A pinion that runs on a rack needs oil on its teeth. Heights are in mm above the mounting plate, positions from the pinion's axis.

- The oil comes at 1 bar from a fitting on the plate at x = 21, y = −44. The fitting is 8.5 high and takes a 4 mm tube, 6 deep, pointing straight up.
- Pinion: 71 across its tips, pitch diameter 63.5, between heights 8 and 39. The rack is on the +y side.
- The oil must land on the teeth near the middle of their width, and nothing may touch the pinion.
- The fitter should be able to correct the aim by hand.
- 3,000 a year.

Soft copper can be bent cold and still be corrected by hand on the machine. The tube is 4 mm outside with a 0.75 wall, which leaves a 2.5 mm bore.

One bend is enough. The tube rises 10 mm, of which 6 are in the fitting, and then turns through a right angle on a 13 mm radius, a little over three times its diameter, so it doesn't flatten. A straight end of 3 follows. The mouth is then 25.5 above the plate, 2 mm from the middle of the teeth, and reaches 16 mm sideways.

The fitter turns the tube in its fitting before tightening it. Pointed 75° from x toward +y, its axis just touches the pitch circle, and the mouth stays 0.9 mm clear of the tips. The oil crosses only a few millimetres of air.

The part in CadQuery (millimetres):

```python
"""Oil tube. Rises from its fitting along z and bends toward +x. The origin is the middle of its lower end, 2.5 above the plate."""

import math

import cadquery as cq

TUBE_D = 4
TUBE_WALL = 0.75
TUBE_RISE = 10
TUBE_BEND_R = 13
TUBE_REACH = 3

bend_mid = (
    TUBE_BEND_R * (1 - math.cos(math.radians(45))),
    TUBE_RISE + TUBE_BEND_R * math.sin(math.radians(45)),
)

path = (
    cq.Workplane("XZ")
    .lineTo(0, TUBE_RISE)
    .threePointArc(bend_mid, (TUBE_BEND_R, TUBE_RISE + TUBE_BEND_R))
    .lineTo(TUBE_BEND_R + TUBE_REACH, TUBE_RISE + TUBE_BEND_R)
)

tube = (
    cq.Workplane("XY")
    .circle(TUBE_D / 2)
    .circle(TUBE_D / 2 - TUBE_WALL)
    .sweep(path)
)

result = tube
```
